In a prosthetic knee's damper, a floating plunger separates oil from air and makes room for the rod, which displaces 1.23 cm³ at every full bend. It slides in a 20 mm H8 bore in aluminium, sealed by a 17 x 1.5 mm O-ring, in 16 mm of room between the oil side's end face and the cap; a spring 15 mm across, 16.1 mm long as fitted with the knee straight, stands in a 4 mm deep nest in that cap and presses the oil with 0.9 to 1.8 bar. The damper holds 19 cm³ of oil, is filled at 20 °C and works in air from -10 to 40 °C, warming further in use; 200 a year.

The plunger must be short to leave travel, yet long enough to guide itself. At 6 mm high it leaves 10 mm of the 16. With the knee straight, the amount of oil filled in places it 2.4 mm from the oil side's end: 0.75 cm³ in reserve, where cooling to -10 °C takes about 19 x 0.0007 x 30 = 0.4 cm³. Of the 7.6 mm the other way, the rod needs 3.9, and the rest is for warm oil.

I turn it from phosphor bronze, which grows less with heat than the aluminium bore, so warmth opens the play and can't jam it. The diameter is 19.94 mm.

The spring stands in a 15.4 mm nest, 4.5 mm deep, so its length overlaps the plunger's. That leaves a 1.5 mm crown, and 1 mm of wall between the nest and the O-ring's groove, enough for 2 bar.

CAD program (build123d, mm):

```python
"""Plunger, oil end up. Heights are from the axis of the damper's lower pin; the oil side's end face is at z = -5.5."""

import math
from build123d import *

BLOCK_LOW = -5.5
RESERVOIR = 20
PLUNGER_H, PLUNGER_GAP = 6, 2.4  # the gap holds 0.75 cm3 of spare oil; beyond the rod's volume there is room for its growth up to 105 C
NEST_D = 15.4
PLUNGER_NEST_DEEP = 4.5
GROOVE_W = 2
SLIDING_DEEP = 1.28


def half_section(points):
    """The half section of a turned shape from (diameter, height) points; a third number is the radius of the arc that ends there."""
    corners = [(0, points[0][1]), *points, (0, points[-1][1])]
    with BuildSketch(Plane.XZ) as section:
        with BuildLine():
            for a, b in zip(corners, corners[1:] + corners[:1]):
                ends = (a[0] / 2, a[1]), (b[0] / 2, b[1])
                if len(b) > 2:
                    RadiusArc(*ends, -b[2])
                elif math.dist(*ends) > 1e-6:
                    Line(*ends)
        make_face()
    return section.sketch


def groove(d, d_over, start, end):
    """Cuts a ring between two diameters and two heights."""
    add(Solid.make_cylinder(max(d, d_over) / 2, end - start, Plane.XY.offset(start)) - Solid.make_cylinder(min(d, d_over) / 2, end - start, Plane.XY.offset(start)), mode=Mode.SUBTRACT)


def plain(d, low, high, edge=0.3):
    """The profile of a round with both edges broken."""
    return [(d - 2 * edge, low), (d, low + edge), (d, high - edge), (d - 2 * edge, high)]


PLUNGER_TOP = BLOCK_LOW - PLUNGER_GAP
PLUNGER = plain(RESERVOIR - 0.06, PLUNGER_TOP - PLUNGER_H, PLUNGER_TOP)
PLUNGER_GROOVE = (RESERVOIR - 2 * SLIDING_DEEP, RESERVOIR, PLUNGER_TOP - 1.2 - GROOVE_W, PLUNGER_TOP - 1.2)
PLUNGER_NEST = [(NEST_D, PLUNGER_TOP - PLUNGER_H), (NEST_D, PLUNGER_TOP - PLUNGER_H + PLUNGER_NEST_DEEP)]
outside = PLUNGER
inside = PLUNGER_NEST
grooves = [PLUNGER_GROOVE]

with BuildPart() as piece:
    revolve(half_section(outside), Axis.Z)
    if inside:
        revolve(half_section(inside), Axis.Z, mode=Mode.SUBTRACT)
    for sizes in grooves:
        groove(*sizes)

result = piece.part
```
